An airliner's main wheel is split so that its stiff tyre can be fitted. This is the half away from the brake. Distances are from the joint plane, outward.

- Tyre H46 x 18.0-20, tubeless, 14 bar: 508 mm bead seat with 5° taper, its heel at 140 mm; flange 46 mm high.
- Inner half: a locating bore 280 mm across and 6 mm deep; sixteen M20 bolts on a 360 mm circle reach 29 mm past the joint. An O-ring in its face, in a groove from 438 to 452 mm across, seals the tyre's air against this half's flat joint face.
- Bearing cup: 210 mm outside, 34 mm wide, its back at 18 mm.
- Hub cap: 209.6 mm spigot, its flange at 96 mm, three M5 screws on a 224 mm circle.
- Inflation valve: 1/2-20 thread, facing outward.
- Wheel load 350 kN at the 2 g limit. Brake heat warms the hub to 120 °C.
- The outer face should shed water and dirt.
- 160 a year.

Weight counts on a wheel, so it is forged in 7075-T6 aluminium with about 3° of draft, then machined and anodised.

The bolts pull on steel thread inserts, as M20 threads in aluminium would wear with every tyre change. Each insert is 30 mm long in an M26 x 1.5 hole. The drill's point ends 45 mm deep, so the web is 50 mm thick and the bolt holes don't break its outer face.

A spigot 279.9 mm across and 5 mm high centres the halves. The cup's seat is bored to 209.75 mm; this 0.25 mm shrink fit is estimated to hold to about 120 °C. About 15 mm of hub surrounds it, and the same bore takes the hub cap.

The valve screws into a raised pad on the web, and a 5 mm hole leads from it to the rim, under the tyre. The rim's stress at 14 bar is estimated at 112 MPa and still has to be tested.

CAD program (FreeCAD, mm):

```python
"""Outer wheel half."""

import math
import FreeCAD as App
import Part
from FreeCAD import Vector

PLAY = 0.1
CUP_GRIP = 0.25                                                 # the usual shrink fit in aluminium, over 0.001 d; it lasts to about 120 C, as does the hub's temper
INCH = 25.4
VALVE_D = INCH / 2
VALVE_PITCH = INCH / 20
RIM_R, FLANGE_R, BEAD_Z, FLANGE_Z, PARTING_Z, SEAT_TAPER, HEEL_R, LIP_R = 254, 300, 140, 170, 164, 5, 11, 22
WELL_R, WELL, SEAT_Z = 235, [(236, 22), (245, 36), (247, 82)], 84   # the well between the seats
MOUTH_R, HUB_R, HUB_BORE_R, WHEEL_DRAFT = 232, 120, 96, 3
OUTER_HALF = (50, 96, 18)                                       # web, hub face, bearing shoulder
BEARING_D = 210
REGISTER_D = 280
REGISTER_H = 5
TIE_R = 180
TIE_BOLTS = 16
INSERT = (26, 1.5, 30)
VALVE_R, VALVE_Z, AIR_Z, VALVE_SPOT, SPOT_DEPTH = 203, 95, 64, 33, 1
CAP_SCREW_R = 112

X, Z = Vector(1, 0, 0), Vector(0, 0, 1)


def revolved(corners):
    """Corners are (radius, z) or (radius, z, fillet radius); a negative size is a chamfer."""
    points = [Vector(c[0], 0, c[1]) for c in corners]
    ends, edges = [], []
    for i, corner in enumerate(corners):
        point = points[i]
        if len(corner) == 2:
            ends.append((point, point))
            continue
        size = corner[2]
        back = (points[i - 1] - point).normalize()
        ahead = (points[(i + 1) % len(points)] - point).normalize()
        half = back.getAngle(ahead) / 2
        trim = size / math.tan(half) if size > 0 else -size
        start, end = point + back * trim, point + ahead * trim
        if size > 0:
            middle = point + (back + ahead).normalize() * (size / math.sin(half) - size)
            edges.append(Part.Arc(start, middle, end).toShape())
        else:
            edges.append(Part.LineSegment(start, end).toShape())
        ends.append((start, end))
    for i in range(len(ends)):
        edges.append(Part.LineSegment(ends[i - 1][1], ends[i][0]).toShape())
    outline = Part.Wire(Part.sortEdges(edges)[0])
    return Part.Face(outline).revolve(Vector(0, 0, 0), Z, 360)


def tapped(d, depth, pitch):
    """A tapped hole, down from the origin, has its core drilled three pitches deeper."""
    core, end = (d - pitch) / 2, depth + 3 * pitch
    return revolved([(0, 1), (d / 2, 1), (d / 2, -depth), (core, -depth), (core, -end), (0, -end - 0.6 * core)])


def ring_of(piece, r, count, start):
    first = piece.translated(Vector(r, 0, 0))
    return [first.rotated(Vector(0, 0, 0), Z, start + i * 360 / count) for i in range(count)]


def seat_r(z):
    return RIM_R - (BEAD_Z - z) * math.tan(math.radians(SEAT_TAPER))


web, hub, shoulder = OUTER_HALF
lean, draft = math.tan(math.radians(4)), math.tan(math.radians(WHEEL_DRAFT))
cup_r = (BEARING_D - CUP_GRIP) / 2
register_r = (REGISTER_D - PLAY) / 2

part = revolved([
    (HUB_BORE_R - (shoulder + REGISTER_H) * lean, -REGISTER_H),
    (register_r, -REGISTER_H),
    (register_r, 0),
    (WELL_R, 0),
    *WELL,
    # the seat, its heel and the flange that rolls over to the parting
    (seat_r(SEAT_Z), SEAT_Z),
    (RIM_R, BEAD_Z, HEEL_R),
    (FLANGE_R - (PARTING_Z - BEAD_Z) * draft, BEAD_Z, LIP_R),
    (FLANGE_R, PARTING_Z),
    (FLANGE_R - 1, FLANGE_Z, -2.5),
    (MOUTH_R, FLANGE_Z, 8),
    (MOUTH_R + (web - FLANGE_Z) * draft, web, 14),
    (HUB_R + (hub - web) * lean, web, 12),
    (HUB_R, hub),
    (cup_r, hub),
    (cup_r, shoulder),
    (HUB_BORE_R, shoulder),
])

# valve boss, drafted from its root in the web up to the spot face
boss_h = VALVE_Z + SPOT_DEPTH - (web - 2)
root_w = 42 + 2 * boss_h * lean
half_cone = Part.makeCone(root_w / 2, 42 / 2, boss_h, Vector(0, 0, 0), Z, 180)
inner_end = half_cone.rotated(Vector(0, 0, 0), Z, 90).translated(Vector(VALVE_R, 0, web - 2))
outer_end = half_cone.rotated(Vector(0, 0, 0), Z, -90).translated(Vector(VALVE_R + 14, 0, web - 2))
section = Part.makePolygon([
    Vector(VALVE_R, -root_w / 2, web - 2),
    Vector(VALVE_R, root_w / 2, web - 2),
    Vector(VALVE_R, 42 / 2, web - 2 + boss_h),
    Vector(VALVE_R, -42 / 2, web - 2 + boss_h),
    Vector(VALVE_R, -root_w / 2, web - 2),
])
middle = Part.Face(section).extrude(Vector(14, 0, 0))
boss = middle.multiFuse([inner_end, outer_end]).removeSplitter()
part = part.fuse(boss).removeSplitter()

# valve hole with its spot face, and the air hole that meets it from the well
spot = Part.makeCylinder(VALVE_SPOT / 2, SPOT_DEPTH, Vector(VALVE_R, 0, VALVE_Z))
valve_hole = tapped(VALVE_D, 32, VALVE_PITCH).translated(Vector(VALVE_R, 0, VALVE_Z))
air_hole = Part.makeCylinder(5 / 2, RIM_R - VALVE_R + 1, Vector(VALVE_R, 0, AIR_Z), X)
part = part.cut(spot).cut(valve_hole).cut(air_hole)

# the tie bolts go in from the brake side, into steel inserts that lock them
tie_hole = tapped(INSERT[0], INSERT[2] + 3, INSERT[1]).rotated(Vector(0, 0, 0), X, 180)
part = part.cut(ring_of(tie_hole, TIE_R, TIE_BOLTS, 180 / TIE_BOLTS))

cap_hole = tapped(5, 11, 0.8).translated(Vector(0, 0, hub))
part = part.cut(ring_of(cap_hole, CAP_SCREW_R, 3, 90))

result = part.removeSplitter()
Part.show(result)
```
